- The right hand of a posable figure: it looks like a dark screw cap of about 30 mm, mouth outward, with a ring pull standing in it.
- Datum: centre of the cap's closed back, z outward.
- Arm tube: 20 mm outside, 14.1 mm bore, ending at z = −3.
- Soft steel wire, 2 mm, not to bend tighter than 40 mm radius inside the tube: comes up the axis, turns toward +x, and goes back through the cap at x = 6.5, y = −8, to z = −2.5.
- Ring pull: 1 mm sheet between x = 2.5 and 3.5. Its 17 mm wide nose rests at z = 1, with an 8 mm hole for the wire.
- Bending the arm puts up to 520 N·mm on the wrist and tries to push the wire some 6 mm through the cap. Neither the joint nor the wire may give.
- Epoxy is available. Make 50 a year.

Three things meet here: tube, wire and ring. One sintered PA12 piece, dyed dark, locates all of them and needs no mould.

Behind the floor a 16 mm boss, 3 mm thick, stops the tube, and a 13.8 × 10 mm spigot is glued inside it. The wire's hook is only 3.5 mm deep and would slip out under a 6 mm push. The 2.4 mm bore therefore stays parallel for 6 mm behind the 1 mm floor, giving 7 mm of glued length. Beyond that it flares at 40 mm radius so that the wire can't kink.

The second wire hole lies 10.3 mm off centre, clear of the boss. In front, two posts of 2.5 × 6 mm, 7.5 mm high, back the ring and take its glue. The 5 mm between them lets the wire through.

The cap is 31 mm across its ribs and 13 mm high. Ribs, seal ring and thread rings only make it look like a screw cap.

The part in CadQuery (millimetres):

```python
"""Right hand cap."""

from math import asin, cos, sin, sqrt
import cadquery as cq

glue_play, lead_in = 0.3, 0.5  # on the diameter of each glued spigot, and the chamfer that starts it
tube_bore = 14.1
boss_d, boss_t = 16, 3
spigot_l, trumpet_r = 10, 40  # the spigot's bore flares, so that the wire bends over this radius and can't kink
wrist_seat_l = 6  # a hand cap's bore is parallel for this length before it flares, and the wire is glued in it
wire_hole_d = 2.4
cap_wall, cap_edge, seal_h, seal_wall, thread_h = 1, 0.8, 2.5, 0.8, 0.6
right_cap_d = 31
right_cap_h = 13
hand_seal_d = 25.2
cap_rib_d = 0.8
hand_rib_groups = 3
hand_group_ribs = 22
hand_rib_step = 4.4
right_first_rib = 60
hook_x = 6.5
hook_y = -8
pull_t = 1
pull_offset = 3
post_t, post_w, post_h, post_pitch = 2.5, 6, 7.5, 11  # two posts that a ring pull is glued to


def spigot(seat_l=0):
    """The boss on z = 0 that a conduit bears on, and the spigot that it is glued over; past seat_l the wire's bore flares toward the conduit."""
    r, bore, top = (tube_bore - glue_play) / 2, wire_hole_d / 2, boss_t + spigot_l
    mouth = bore + trumpet_r - sqrt(trumpet_r**2 - (top - seat_l) ** 2)
    flare_angle = asin((top - seat_l) / trumpet_r) * (1 - lead_in / (top - seat_l))

    def flare(angle):
        return bore + trumpet_r * (1 - cos(angle)), seat_l + trumpet_r * sin(angle)

    return (
        cq.Workplane("XZ")
        .moveTo(bore, 0)
        .lineTo(boss_d / 2, 0)
        .lineTo(boss_d / 2, boss_t)
        .lineTo(r, boss_t)
        .lineTo(r, top - lead_in)
        .lineTo(r - lead_in, top)
        .lineTo(mouth + lead_in, top)
        .lineTo(*flare(flare_angle))
        .threePointArc(flare(flare_angle / 2), (bore, seat_l))
        .close()
        .revolve(360, (0, 0, 0), (0, 1, 0))
    )


def bottle_cap(diameter, height, seal_d):
    """Closed top on z = 0, with a plug seal, two thread beads and a hole for the arm wire."""
    bore = diameter / 2 - cap_wall
    cap = (
        cq.Workplane("XY")
        .circle(diameter / 2)
        .extrude(height)
        .faces("<Z")
        .edges()
        .fillet(cap_edge)
        .cut(cq.Workplane("XY").workplane(offset=cap_wall).circle(bore).extrude(height))
    )
    seal = (
        cq.Workplane("XY")
        .workplane(offset=cap_wall)
        .circle(seal_d / 2)
        .circle(seal_d / 2 - seal_wall)
        .extrude(seal_h)
    )
    cap = cap.union(seal)
    for z in (height - 2.5, height - 5.5):  # the thread's turns as rings
        bead = (
            cq.Workplane("XZ")
            .polyline([(bore, z + 0.9), (bore - thread_h, z + 0.4), (bore - thread_h, z - 0.4), (bore, z - 0.9)])
            .close()
            .revolve(360, (0, 0, 0), (0, 1, 0))
        )
        cap = cap.union(bead)
    return cap.cut(cq.Workplane("XY").circle(wire_hole_d / 2).extrude(height, both=True))


diameter = right_cap_d
height = right_cap_h
first_rib = right_first_rib

skirt, plug = diameter - cap_rib_d * 0.75, spigot(wrist_seat_l)
cap = bottle_cap(skirt, height, hand_seal_d).union(plug.rotate((0, 0, 0), (1, 0, 0), 180))

for group in range(hand_rib_groups):
    ribs = (
        cq.Workplane("XY")
        .workplane(offset=cap_edge)
        .polarArray(
            (diameter - cap_rib_d) / 2,
            first_rib + group * 360 / hand_rib_groups,
            hand_rib_step,
            hand_group_ribs,
            fill=False,
        )
        .circle(cap_rib_d / 2)
        .extrude(height - cap_edge - cap_wall)
    )
    cap = cap.union(ribs)

posts = (
    cq.Workplane("XY", origin=(pull_offset - (pull_t + post_t) / 2, 0, cap_wall))
    .rarray(1, post_pitch, 1, 2)
    .rect(post_t, post_w)
    .extrude(post_h)
    .edges("|Z")
    .fillet(0.5)
)
hook_hole = (
    cq.Workplane("XY")
    .moveTo(hook_x, hook_y)
    .circle(wire_hole_d / 2)
    .extrude(1.5 * cap_wall, both=True)
)

result = cap.union(posts).cut(hook_hole)
```
